- Holds a drone's spray boom under a fixed saddle and lets it swing up 81 degrees for transport. 400 a year.
- Datum: centre of the saddle's bar; x outward along the boom, z up.
- Boom: thin tube, 20 mm outside, axis at z = -25, inner end at x = -37.
- Saddle: flat underside at z = -9.5, from x = -50 to -8. Its fork, 13 mm wide inside with washers of 1.5 mm on each side, holds a 4 mm pivot bolt at x = 23, z = -2.
- A turn button at x = -43 locks the boom down. Its round foot, 14 mm across and 2.4 thick, turns under the saddle on an M3 screw from below. A 2.5 mm stop pin and a 3 mm ball plunger press in under the foot, 4.8 mm to either side in y.
- Allow 3 N m for the boom's weight in a hard landing.
- Pesticide drips on it.

The pivot lies outboard of the saddle's flat, so the boom's weight swings the inner end up against it. In a hard landing that contact takes at most about 97 N (3 N m over 31 mm, should it bear only at the flat's outboard edge), and the button only has to stop the boom from kicking upward.

The body is a bridge, 18 mm wide and 5 mm thick, flat against the saddle. Under it hang two rings, 8 mm wide and 56 mm apart, so the same 3 N m puts only 54 N on each. They are bored 20.1 mm, slit by 1 mm and pinched by M3 screws, which grip the thin tube without a hole in it. The inner ring ends flush with the tube.

A lug 10 mm wide fills the fork between its washers. For the button, a pocket of 14.25 mm, 2.5 mm deep, leaves 1.9 mm of wall round it and 2.5 mm below, where pin and plunger are pressed in.

Milling from 6061-T6 suits the mix of bores, slits and pockets. Anodising protects it.

The model, in CadQuery:

```python
"""Boom cradle."""

import cadquery as cq

CLEAR = {2.5: 2.9, 3: 3.4, 4: 4.5, 5: 5.5}  # ISO 273 medium

BOOM_D = 20
BOOM_DROP = -25
BOOM_PIVOT = (23, -2)
BOOM_PIN = 4
LUG_R = 5.5
SEAT_Z = -9.5
TONGUE_END = -50
CRADLE_W, CRADLE_LUG, BRIDGE_LOW, BRIDGE_START, BRIDGE_END = 18, 10, -14.5, -52, 30
RINGS, RING_W, RING_D, PINCH_Z, PINCH_W, SLIT = (-33, 23), 8, 26, BOOM_DROP - 15.5, 10, 1
LOCK_X = -43
LOCK_FOOT = 14
LOCK_FLOOR = SEAT_Z - 2.5
LOCK_TRACK = 4.8
LOCK_PIN = (2.5, 4)
DETENT = (3, 4)
LOCK_PIN_AT, DETENT_AT = (LOCK_X, LOCK_TRACK), (LOCK_X, -LOCK_TRACK)


def cradle_ring():
    seat = cq.Workplane(origin=(0, 0, BOOM_DROP)).box(
        RING_W, CRADLE_W, SEAT_Z - BOOM_DROP, centered=(True, True, False)
    )
    pinch = cq.Workplane(origin=(0, 0, PINCH_Z - 4)).box(
        RING_W, PINCH_W, BOOM_DROP - PINCH_Z + 4, centered=(True, True, False)
    )
    corners = cq.selectors.BoxSelector(
        (-RING_W, 1 - RING_D / 2, PINCH_Z), (RING_W, RING_D / 2 - 1, BRIDGE_LOW)
    )
    return (
        cq.Workplane("YZ", origin=(0, 0, BOOM_DROP))
        .circle(RING_D / 2)
        .extrude(RING_W / 2, both=True)
        .union(seat)
        .union(pinch)
        .edges("|X")
        .edges(corners)
        .fillet(3.5)
    )


x, z = BOOM_PIVOT
lug = (
    cq.Workplane("XZ")
    .moveTo(x - LUG_R, SEAT_Z)
    .lineTo(x + LUG_R, SEAT_Z)
    .lineTo(x + LUG_R, z)
    .threePointArc((x, z + LUG_R), (x - LUG_R, z))
    .close()
    .extrude(CRADLE_LUG / 2, both=True)
)

cradle = cq.Workplane(origin=(BRIDGE_START, 0, BRIDGE_LOW)).box(
    BRIDGE_END - BRIDGE_START, CRADLE_W, SEAT_Z - BRIDGE_LOW, centered=(False, True, False)
)
ring = cradle_ring()
for at in RINGS:
    cradle = cradle.union(ring.translate((at, 0, 0)))
cradle = cradle.union(lug)

cradle = cradle.cut(
    cq.Workplane("YZ", origin=(TONGUE_END, 0, BOOM_DROP)).circle((BOOM_D + 0.1) / 2).extrude(100)
)
cradle = cradle.cut(cq.Workplane(origin=(0, 0, PINCH_Z)).box(100, SLIT, 16))

# the XZ workplane faces -Y
pinches = [(at, PINCH_Z) for at in RINGS]
cradle = (
    cradle.cut(cq.Workplane("XZ").pushPoints(pinches).circle(3 / 2).extrude(-RING_D))
    .cut(cq.Workplane("XZ").pushPoints(pinches).circle(CLEAR[3] / 2).extrude(RING_D))
    .cut(cq.Workplane("XZ", origin=(0, -PINCH_W / 2, 0)).pushPoints(pinches).circle(6 / 2).extrude(RING_D))
    .cut(cq.Workplane("XZ").center(x, z).circle((BOOM_PIN + 0.1) / 2).extrude(CRADLE_LUG, both=True))
)

cradle = cradle.cut(
    cq.Workplane(origin=(LOCK_X, 0, SEAT_Z)).circle((CLEAR[3] - 0.2) / 2).extrude(-6)
).cut(
    cq.Workplane(origin=(LOCK_X, 0, LOCK_FLOOR)).circle((LOCK_FOOT + 0.25) / 2).extrude(SEAT_Z - LOCK_FLOOR)
)
for (d, _), at in ((LOCK_PIN, LOCK_PIN_AT), (DETENT, DETENT_AT)):
    cradle = cradle.cut(
        cq.Workplane(origin=(*at, LOCK_FLOOR)).circle((d - 0.02) / 2).extrude(BRIDGE_LOW - LOCK_FLOOR)
    )

result = cradle
```
